- Link between shoulder and elbow of a small teaching robot.
- Datum: face z = 0, against which both servo horns lie. Shoulder axis at x = 0, elbow axis at x = 120, both along z.
- Horns: round, 25 diameter, on the −z side, each with an M3 centre screw and holes for 2.2 tapping screws at radius 10.5. Centre screws are driven from +z.
- Torque: 1.15 N m at the shoulder, 0.74 at the elbow.
- Four flat servo leads, each 3.6 x 1.2, run from elbow to shoulder and must not hang loose.
- A rubber band, 3 wide, pulls in the plane z = 6 on a point 28.5 from the shoulder axis, 232 degrees round from the arm's direction.
- Room: with the arm level, a post top lies 22 below the shoulder axis, 31 to 37 out from it.
- Classroom use, to 35 °C; 300 a year.

The load bends this link in the plane of its flat face, so it prints in PLA with that face down and the stress runs along the layers.

- The shank is 35 mm wide, which clears the post by 4.5 mm, and 15.5 thick.
- A tunnel, 14 x 8 mm, takes the leads. Its top corners are cut off, which narrows the roof to be bridged.
- Under the tunnel lies a 5 mm floor. Alone it has 5 x 35² / 6 = 1,021 mm³, so 1.15 N m gives 1.1 MPa.
- Round hubs of 21.5 and 19.5 mm radius cover the horns. Each has a recess down to the same 5 mm floor, where the screw heads sit and the leads enter the tunnel.
- Two screws at 10.5 mm carry the shoulder's torque, 1,150 / 21 = 55 N each.
- The band hooks on a 5 mm peg with a wider head, on a lug beside the shoulder hub.

CAD program (FreeCAD, mm):

```python
"""Upper arm."""

import math

import FreeCAD as App
import Part
from FreeCAD import Vector

SMALL_HOLE = 2.5
SMALL_PILOT = 1.7
SCREW = 3  # standard servo: M3 centre screw
HORN_OUTER = 10.5
PEG_D, BAND_W, BAND_T = 5, 3, 1
UPPER_L, HUB_R, TOP_R, HUB_T = 120, 21.5, 19.5, 12.5
SHANK_W, SIDE_H, CROWN_W, CROWN_T = 35, 7, 22, 15.5
RECESS_FLOOR, RECESS_WALL = 5, 3
TUNNEL_W, TUNNEL_H = 14, 8
HOOK_R, HOOK_ANGLE, HOOK_T = 28.5, 232, 4  # band hook on the hub


def arm_section(x, half, side, crown, height):
    """The upper arm across x: upright sides that roll over into a flat crown."""
    run, rise = half - crown, height - side
    radius = (run**2 + rise**2) / (2 * run)
    angle = math.atan2(rise, radius - run) / 2
    mid_y = half - radius + radius * math.cos(angle)
    mid_z = side + radius * math.sin(angle)
    bottom_l, bottom_r = Vector(x, -half, 0), Vector(x, half, 0)
    side_l, side_r = Vector(x, -half, side), Vector(x, half, side)
    crown_l, crown_r = Vector(x, -crown, height), Vector(x, crown, height)
    return Part.Wire([
        Part.LineSegment(bottom_l, bottom_r).toShape(),
        Part.LineSegment(bottom_r, side_r).toShape(),
        Part.Arc(side_r, Vector(x, mid_y, mid_z), crown_r).toShape(),
        Part.LineSegment(crown_r, crown_l).toShape(),
        Part.Arc(crown_l, Vector(x, -mid_y, mid_z), side_l).toShape(),
        Part.LineSegment(side_l, bottom_l).toShape(),
    ])


def hub_end(x, radius, sign):
    """The round half of a hub, turned from its section on one side of the arm."""
    base, top = Vector(x, 0, 0), Vector(x, 0, HUB_T)
    foot = Vector(x, sign * radius, 0)
    arc_start = Vector(x, sign * radius, HUB_T - 1)
    arc_mid = Vector(x, sign * (radius - 1 + math.sqrt(0.5)), HUB_T - 1 + math.sqrt(0.5))
    arc_end = Vector(x, sign * (radius - 1), HUB_T)
    section = Part.Wire([
        Part.LineSegment(base, foot).toShape(),
        Part.LineSegment(foot, arc_start).toShape(),
        Part.Arc(arc_start, arc_mid, arc_end).toShape(),
        Part.LineSegment(arc_end, top).toShape(),
        Part.LineSegment(top, base).toShape(),
    ])
    return Part.Face(section).revolve(base, Vector(0, 0, 1), 180)


hubs = [arm_section(x, radius, HUB_T - 1, radius - 1, HUB_T) for x, radius in ((0, HUB_R), (UPPER_L, TOP_R))]
shank = [arm_section(x, SHANK_W / 2, SIDE_H, CROWN_W / 2, CROWN_T) for x in (HUB_R, UPPER_L - TOP_R)]
arm = Part.makeLoft([hubs[0], *shank, hubs[1]], True, True)
arm = arm.fuse(hub_end(0, HUB_R, 1)).fuse(hub_end(UPPER_L, TOP_R, -1)).removeSplitter()

# Recesses with the horns' holes, and the lead tunnel between them
for x, radius in ((0, HUB_R), (UPPER_L, TOP_R)):
    arm = arm.cut(Part.makeCylinder(radius - RECESS_WALL, CROWN_T, Vector(x, 0, RECESS_FLOOR)))
    for offset, d in ((0, SCREW + 0.4), (HORN_OUTER, SMALL_HOLE), (-HORN_OUTER, SMALL_PILOT)):
        arm = arm.cut(Part.makeCylinder(d / 2, RECESS_FLOOR, Vector(x + offset, 0, 0)))

tunnel_top = RECESS_FLOOR + TUNNEL_H
tunnel = Part.Face(Part.makePolygon([
    Vector(0, -TUNNEL_W / 2, RECESS_FLOOR),
    Vector(0, TUNNEL_W / 2, RECESS_FLOOR),
    Vector(0, TUNNEL_W / 2, tunnel_top - 3),
    Vector(0, TUNNEL_W / 2 - 3, tunnel_top),
    Vector(0, -TUNNEL_W / 2 + 3, tunnel_top),
    Vector(0, -TUNNEL_W / 2, tunnel_top - 3),
    Vector(0, -TUNNEL_W / 2, RECESS_FLOOR),
])).extrude(Vector(UPPER_L, 0, 0))
arm = arm.cut(tunnel)

# Band hook: a lug and a headed peg
lug_w = PEG_D + 2 * BAND_T
lug_r = lug_w / 2
inner, outer = HOOK_R - 5, HOOK_R
lug = Part.Face(Part.Wire([
    Part.LineSegment(Vector(inner, -lug_r, 0), Vector(outer, -lug_r, 0)).toShape(),
    Part.Arc(Vector(outer, -lug_r, 0), Vector(outer + lug_r, 0, 0), Vector(outer, lug_r, 0)).toShape(),
    Part.LineSegment(Vector(outer, lug_r, 0), Vector(inner, lug_r, 0)).toShape(),
    Part.Arc(Vector(inner, lug_r, 0), Vector(inner - lug_r, 0, 0), Vector(inner, -lug_r, 0)).toShape(),
])).extrude(Vector(0, 0, HOOK_T))
peg = Part.Face(Part.makePolygon([
    Vector(HOOK_R + r, 0, HOOK_T + z)
    for r, z in (
        (0, 0),
        (PEG_D / 2, 0),
        (PEG_D / 2, BAND_W + 1),
        (PEG_D / 2 + BAND_T, BAND_W + 2.5),
        (PEG_D / 2 + BAND_T, BAND_W + 3.5),
        (0, BAND_W + 3.5),
        (0, 0),
    )
])).revolve(Vector(HOOK_R, 0, HOOK_T), Vector(0, 0, 1), 360)
hook = lug.fuse(peg)
hook.rotate(Vector(0, 0, 0), Vector(0, 0, 1), HOOK_ANGLE)

result = arm.fuse(hook).removeSplitter()
Part.show(result)
```
